This part carries a parking brake on a motor and is also one of its two friction faces. Heights run from the motor's flat rear face, which is 80 mm across and must not be overhung. The motor has M4 threads on a 73 mm circle, three on some versions and four on others, and one part must suit both.

On the other side stand three 5 mm spacers, 25.5 mm from the axis at 113°, 243° and 343°. An M3 countersunk screw, head 6.72 mm, comes through each from the motor side and may not touch the motor. A friction disc presses with 217 N on a ring from 38 to 44.5 mm. Its 25 mm boss reaches 2 mm from that ring towards the motor, and turns. Holding torque is 3.6 N m. Damp air; 30,000 a year.

The plate needs a flat friction face and many openings, so I blank it from 3 mm S235 in a progressive die, grind the friction face and zinc plate it.

The thickness comes from the boss and the screws. The boss needs 2 mm, which leaves 1 mm to the motor. A 7 mm countersink goes 1.8 mm deep, leaves a 1.2 mm land and sinks the head 0.14 mm.

At 79 mm across, a closed 4.8 mm hole on the 73 mm circle would leave a 0.6 mm web. I open the holes to the rim as slots and round their corners to 1.5 mm. Patterns of three and four that share the slot at 108° need six slots, not seven. Each is wider than the sheet is thick, which suits the punches.

The 30 mm bore leaves 2.5 mm round the boss.

The model, in FreeCAD:

```python
"""Flange."""

from math import cos, hypot, radians, sin
import FreeCAD as App
import Part
from FreeCAD import Vector

FLANGE_D, FLANGE_T = 79, 3
FLANGE_BORE = 30
MOUNT_PCD, MOUNT_W = 73, 4.8  # open slots for M4 motor screws, ISO 273 coarse
MOUNT_START = 108  # the slot that the patterns of three and of four share
MOUNT_ANGLES = sorted({(MOUNT_START + k * 360 // n) % 360 for n in (3, 4) for k in range(n)})
CORNER_R = 1.5
SPACER_R = 25.5
SPACER_START, SPACER_STEP = 113, 130
SPACER_ANGLES = [SPACER_START + k * SPACER_STEP for k in (-1, 0, 1)]
SCREW_HOLE, SCREW_SINK = 3.4, 7  # the heads lie below the motor face


def polar(r, angle):
    return r * cos(radians(angle)), r * sin(radians(angle))


SPACERS = [polar(SPACER_R, a) for a in SPACER_ANGLES]


def on_rim(edge, d):
    """The corners where notches meet the rim."""
    c = edge.CenterOfMass
    return abs(hypot(c.x, c.y) - d / 2) < 1e-3 and abs(c.y) > 1e-3


flange = Part.makeCylinder(FLANGE_D / 2, FLANGE_T)

x0, x1, y = MOUNT_PCD / 2, FLANGE_D / 2 + MOUNT_W, MOUNT_W / 2
end = Part.Arc(Vector(x0, y, 0), Vector(x0 - y, 0, 0), Vector(x0, -y, 0)).toShape()
sides = Part.makePolygon([Vector(x0, -y, 0), Vector(x1, -y, 0), Vector(x1, y, 0), Vector(x0, y, 0)])
slot = Part.Face(Part.Wire([end] + sides.Edges)).extrude(Vector(0, 0, FLANGE_T))
for angle in MOUNT_ANGLES:
    flange = flange.cut(slot.rotated(Vector(0, 0, 0), Vector(0, 0, 1), angle))
flange = flange.removeSplitter()
flange = flange.makeFillet(CORNER_R, [e for e in flange.Edges if on_rim(e, FLANGE_D)])

bore = Part.makeCylinder(FLANGE_BORE / 2, FLANGE_T)
flange = flange.cut(bore)

for x, y in SPACERS:
    hole = Part.makeCylinder(SCREW_HOLE / 2, FLANGE_T, Vector(x, y, 0))
    sink = Part.makeCone(SCREW_SINK / 2, 0, SCREW_SINK / 2, Vector(x, y, 0))
    flange = flange.cut(hole).cut(sink)

result = flange.removeSplitter()
Part.show(result)
```
